Please design the holder that carries the blades of an air-inlet louvre. Three are used in each fireplace, 4,500 a year, at the centre and 365 mm either side.

Heights are from the underside of the lowest blade, depths from the louvre's front plane. There are four steel blades, 2 mm thick, at 8 mm pitch. Their rear edges must all end 16 mm deep, and they are put in from the front. Above them is a steel front panel, 1.5 mm thick, whose front face lies on the front plane. It starts at a height of 28 mm and runs up to 74 mm. The holder hangs from the back of that panel. Other parts begin 26 mm deep, save a screw head above the centre holder: it begins 22.3 mm deep, from a height of 48 mm up.

The blades weigh about 1 kg together, and may be knocked by a shoe. Air must pass freely. Everything is joined before it is painted as one unit.

The holder has to set the pitch and depth of the blades without a jig, so it is a flat comb on edge. Laser cutting places all four slots in one operation. At 2 mm thick it hardly blocks the air. Mild steel welds to the blades and panel.

The slots are 2.2 mm high, for 2 mm blades, and open to the front. They end 16 mm deep, so each blade is simply pushed home and welded.

Behind the slots a 7.5 mm spine runs the full height. It brings the rear edge to 23.5 mm, inside the 26 mm limit. The front edge starts at 1.5 mm, level with the panel's back.

The comb runs from 3 mm below the lowest blade to a height of 43 mm. Its upper 15 mm lies against the panel, which gives the weld a fair length. The cut edges are tumbled before welding.

The part in FreeCAD (millimetres):

```python
"""Comb, drawn lying flat: x is the depth from the louvre's front plane, y the height from the lowest blade's underside.

FASCIA_Z and SLAT_Z are heights above the fireplace's underside.
"""

import FreeCAD as App
import Part
from FreeCAD import Vector

TRIM = 1.5
LIGHT = 2
WELD_GAP = 0.2
FASCIA_Z = 180
SLATS = 4
SLAT_PITCH = 8
SLAT_Z = 152
SLAT_DEEP = 16

slots = [
    Part.makeBox(SLAT_DEEP, LIGHT + WELD_GAP, LIGHT, Vector(0, i * SLAT_PITCH, 0))
    for i in range(SLATS)
]

comb = Part.makeBox(
    SLAT_DEEP + 6, FASCIA_Z - SLAT_Z + 18, LIGHT, Vector(TRIM, -3, 0)
).cut(slots)

result = comb
Part.show(result)
```
